- The catch behind which a quarter-turn cam holds a cabinet door shut.
- It is fixed to the back of a 3 mm steel frame. Datum: the lock's axis and the frame's back face.
- The frame's inner edge is 24 mm to the left of the axis; the box's side wall begins at 34 mm.
- When locked, the cam points left. It is 20 mm wide, reaches 30 mm from the axis, and its holding face lies 6 mm behind the frame.
- When unlocked, the cam stands upright and takes up 10 mm to each side of the axis.
- Force: allow 100 N toward the door.
- Outdoor box, 300 doors a year.

Without a catch the cam would turn 6 mm behind the frame and hold nothing. A plain 6 mm block fills that gap exactly.

The frame alone overlaps the cam's tip by only 6 mm. The block is 14 mm wide, from 18 to 32 mm off the lock's axis, so the cam bears on 12 mm. It still stays 8 mm clear of the cam when that is upright, and 2 mm off the side wall. Its height of 30 mm gives the 20 mm cam 5 mm to spare above and below.

I cut it from S235 by laser and tumble it, so that the cam doesn't catch on a sharp edge. Then it is welded to the frame and painted with the box.

The model, in OpenSCAD:

```openscad
// Lock keeper. The origin is the middle of the face that the cam bears on, 25 mm left of the lock's axis; z points to the door, and the frame's back face is at z = 6.

$fn = 96;

BOX_D = 153;
RIM_T = 3;
DOOR_T = 2;
FOAM_SQUEEZED = 4;
PANEL_SQUEEZED = 1;
DOOR_IN = BOX_D + RIM_T + FOAM_SQUEEZED;
DOOR_OUT = DOOR_IN + DOOR_T;
LOCK_L = 16;
KEEPER_W = 14;
KEEPER_H = 30;
KEEPER_T = LOCK_L - (DOOR_OUT + PANEL_SQUEEZED - BOX_D);
corner = 2;

linear_extrude(KEEPER_T)
    offset(r = corner)
        square([KEEPER_W - 2 * corner, KEEPER_H - 2 * corner], center = true);
```
